A removable lid closes the end of a small 5 V supply box and carries its fuse holder and cord gland. The box is 46 by 44 mm outside with 4 mm corner radii and 2.5 mm walls, and takes 2.2 mm screws at (±18.5, ±17.5) from its middle, each in a corner post of 3 mm radius. Fuse holder and gland both have M12 threads, 11 and 8 mm long behind the panel's outer face, with nuts 15 mm across flats and 3 mm thick; in front, the fuse holder's flange is 15 mm across and the gland's hexagon 17.3 mm over its corners. The cord may be tugged in use, the fuse must be changed from outside, and ten lids are needed a year.

The gland's short thread limits the panel. Out of 8 mm the nut needs 3, so the lid can be at most 5 mm thick there. I make it 3 mm with a 1 mm spigot behind, 4 mm in all, which leaves 1 mm of thread to spare.

The spigot follows the inside of the box and its corner posts with 0.2 mm clearance. It guides the lid into place while the four screws are started. They have only 0.15 mm round them in their 2.5 mm holes, so once in, they locate the lid and meet a sideways tug on the cord first; the spigot helps when they have given another 0.05 mm.

Two nuts side by side decide the spacing. Each is 17.3 mm over its corners. The fuse holder sits at (4, 10) and the gland at (0, −8), which puts them 18.4 mm apart, so the nuts clear each other however they stop. Outside, the flange and the gland's hexagon clear by at least 2.2 mm. Both holes are 12.3 mm.

It is printed in PETG on its outer face, which comes out flat for the flange and gland to seat on, and needs no support.

CAD program (FreeCAD, mm):

```python
"""Supply lid. The box's middle lies at y = 19, z = 0; the lid's outer face is at x = -195 and looks toward -x."""

import FreeCAD as App
import Part
from FreeCAD import Vector

AXIS_Y = 19
FIT = 0.2  # on each side, between printed faces that are pushed together
LEAD = 0.4  # lead-in chamfers
CLEAR = {2.2: 2.5, 2.5: 2.9, 2.9: 3.2, 3: 3.4, 4: 4.5}
ARM_ROWS = [(-126, 40), (-108, 41), (-90, 41), (-72, 41), (-54, 41), (-36, 39.5), (-18, 36), (0, 35)]
ARM_L = -ARM_ROWS[0][0]
WALL = 2.5
BOX_L, BOX_T, BOX_H, BOX_R, BOX_SUNK = 70, 46, 44, 4, 1
BOX_FRONT = -ARM_L + BOX_SUNK
LID_T = 3
LID_SCREWS = [(AXIS_Y + y, z) for y in (-18.5, 18.5) for z in (-17.5, 17.5)]
FUSE_AT, GLAND_AT, PANEL_HOLE_D = (23, 10), (19, -8), 12.3  # y, z
X = Vector(1, 0, 0)


def bore(places, d, depth):
    """Holes, down from each place."""
    return [Part.makeCylinder(d / 2, depth, at, X) for at in places]


BOX_REAR = BOX_FRONT - BOX_L + LID_T
LID_SEATS = [Vector(BOX_REAR - LID_T, y, z) for y, z in LID_SCREWS]
FUSE_SEAT, GLAND_SEAT = [Vector(BOX_REAR - LID_T, *at) for at in (FUSE_AT, GLAND_AT)]


def box_inside(length, less=0.0):
    """The room in the supply box, between its corner posts."""
    width = BOX_T - 2 * (WALL + less)
    height = BOX_H - 2 * (WALL + less)
    inside = Part.makeBox(length, width, height, Vector(BOX_REAR, AXIS_Y - width / 2, -height / 2))
    posts = [Part.makeCylinder(3 + less, length, Vector(BOX_REAR, y, z), X) for y, z in LID_SCREWS]
    return inside.cut(posts)


part = Part.makeBox(LID_T, BOX_T, BOX_H, Vector(BOX_REAR - LID_T, AXIS_Y - BOX_T / 2, -BOX_H / 2))
part = part.makeFillet(BOX_R, [e for e in part.Edges if e.BoundBox.XLength > LID_T / 2])
part = part.makeChamfer(LEAD, [e for e in part.Edges if abs(e.CenterOfMass.x - (BOX_REAR - LID_T)) < 0.01])
part = part.fuse(box_inside(1, FIT)).removeSplitter()  # spigot
part = part.cut(bore(LID_SEATS, CLEAR[2.2], LID_T))
part = part.cut(bore([FUSE_SEAT, GLAND_SEAT], PANEL_HOLE_D, LID_T + 1))

result = part.removeSplitter()
Part.show(result)
```
